Two fixed uprights guide the lifting mast of a 1,400 kg stacker; 200 are needed a year. Heights are from the upright's foot. A roller 101.5 mm in diameter and 34 wide runs inside it from 52 to 1,474 mm and presses fore and aft with 15 kN. A second roller, fixed to the upright at 1,765 mm, pushes back with the same force; its screw has a 25 mm fitted spigot and a conical head 34 across. A 30 mm piston rod passes 11 mm outside the upright's back at that height. The lift cylinder is held against the back by two saddles, each with a pair of M6 screws 112 apart, at 1,217.5 and 1,664.5 mm. Cross ties are welded on behind.

A channel is a roller track and a beam in one, so I saw the upright from S355 mast section, 1,795 mm long. It is 130 mm deep with 14 mm flanges, which leaves 102 mm for the 101.5 mm roller.

The flanges are 50 mm wide. The roller presses about 17 mm out from the web. Spread over some 100 mm of length, 15 kN bends the flange to 15,000 x 17 / (100 x 14² / 6) = 78 MPa. As a beam, each upright takes about 15 kN x 0.29 m = 4.4 kN m, or 48 MPa.

The upper roller's hole is reamed 25 mm for the spigot and countersunk to 36, because a raised screw head would foul the piston rod. The M6 holes lie 56 mm either side of the middle, where a flange stands behind the web. Their threads are 9 mm deep and end in solid metal, so they don't break into the track.

CAD program (build123d, mm):

```python
"""Outer upright."""

import math
from functools import cache
from build123d import *

WEB = 14
OUTER_DEEP = 130
OUTER_FLANGE = 50
OUTER_Z = (85, 1880)
PIN_SEAT = 25
HEAD_ROLLER_Z = 1850
RAM_EYE_Z = (1295, 1742)
RAM_EYE_T = 15
RAM_EYE_PITCH = 112
CUT = Mode.SUBTRACT
PITCH = {3: 0.5, 4: 0.7, 5: 0.8, 6: 1, 8: 1.25, 10: 1.5, 12: 1.75, 16: 2}  # ISO coarse threads
TAP_DRILL = {3: 2.5, 4: 3.3, 5: 4.2, 6: 5, 8: 6.8, 10: 8.5, 12: 10.2, 16: 14}
COUNTERSINK = {12: 27, 16: 36}
X, Y, Z = Vector(1, 0, 0), Vector(0, 1, 0), Vector(0, 0, 1)


def sin(degrees):
    return math.sin(math.radians(degrees))


def tan(degrees):
    return math.tan(math.radians(degrees))


def at(point, z_dir=Z, x_dir=None):
    """The place at a point whose z axis is z_dir."""
    z_dir = Vector(z_dir).normalized()
    return Location(Plane(Vector(point), x_dir or (Y if abs(z_dir.X) > 0.9 else Y.cross(z_dir) if abs(z_dir.Y) < 0.9 else X), z_dir))


def drilled(d, depth, places):
    """Holes that enter at these places, against their z axes."""
    with Locations(*places):
        Cylinder(d / 2, depth, align=(Align.CENTER, Align.CENTER, Align.MAX), mode=CUT)


def tapped(size, depth, places):
    """Blind tapped holes, drilled three pitches deeper."""
    drilled(size, depth, places)
    drilled(TAP_DRILL[size], depth + 3 * PITCH[size], places)


def outline(*corners, mode=Mode.ADD):
    """Adds a polygon to the sketch; a corner's third number rounds it."""
    points, ends, edges = [Vector(c[0], c[1]) for c in corners], [], []
    for k, corner in enumerate(corners):
        here = points[k]
        back, on = (points[k - 1] - here).normalized(), (points[(k + 1) % len(points)] - here).normalized()
        r, half = corner[2] if len(corner) > 2 else 0, back.get_angle(on) / 2
        ends.append((here + back * (r / tan(half)), here + on * (r / tan(half))))
        if r:
            edges.append(Edge.make_three_point_arc(ends[k][0], here + (back + on).normalized() * (r / sin(half) - r), ends[k][1]))
    edges += [Edge.make_line(ends[k - 1][1], ends[k][0]) for k in range(len(ends)) if (ends[k - 1][1] - ends[k][0]).length > 1e-6]
    face = Face(Wire(edges))
    add(face if face.normal_at().Z > 0 else -face, mode=mode)


def mirrored(*half):
    """The corners of an outline that is the same left and right."""
    return [*half, *[(-c[0], *c[1:]) for c in half[::-1] if c[0]]]


def channel(deep, wide, length):
    """Its back lies on the x axis and it opens toward +y."""
    with BuildSketch() as section:
        outline(*mirrored((deep / 2, 0), (deep / 2, wide), (deep / 2 - WEB, wide), (deep / 2 - WEB, WEB)))
    extrude(section.sketch, length)


@cache
def make_outer_upright():
    with BuildPart() as upright:
        channel(OUTER_DEEP, OUTER_FLANGE, OUTER_Z[1] - OUTER_Z[0])
        with Locations(at((0, 0, HEAD_ROLLER_Z - OUTER_Z[0]), -Y)):
            CounterSinkHole(PIN_SEAT / 2, COUNTERSINK[16] / 2, WEB, 90)
        tapped(6, 9, [at((s * RAM_EYE_PITCH / 2, 0, z + RAM_EYE_T / 2 - OUTER_Z[0]), -Y) for z in RAM_EYE_Z for s in (1, -1)])
    return upright.part


result = make_outer_upright()
```
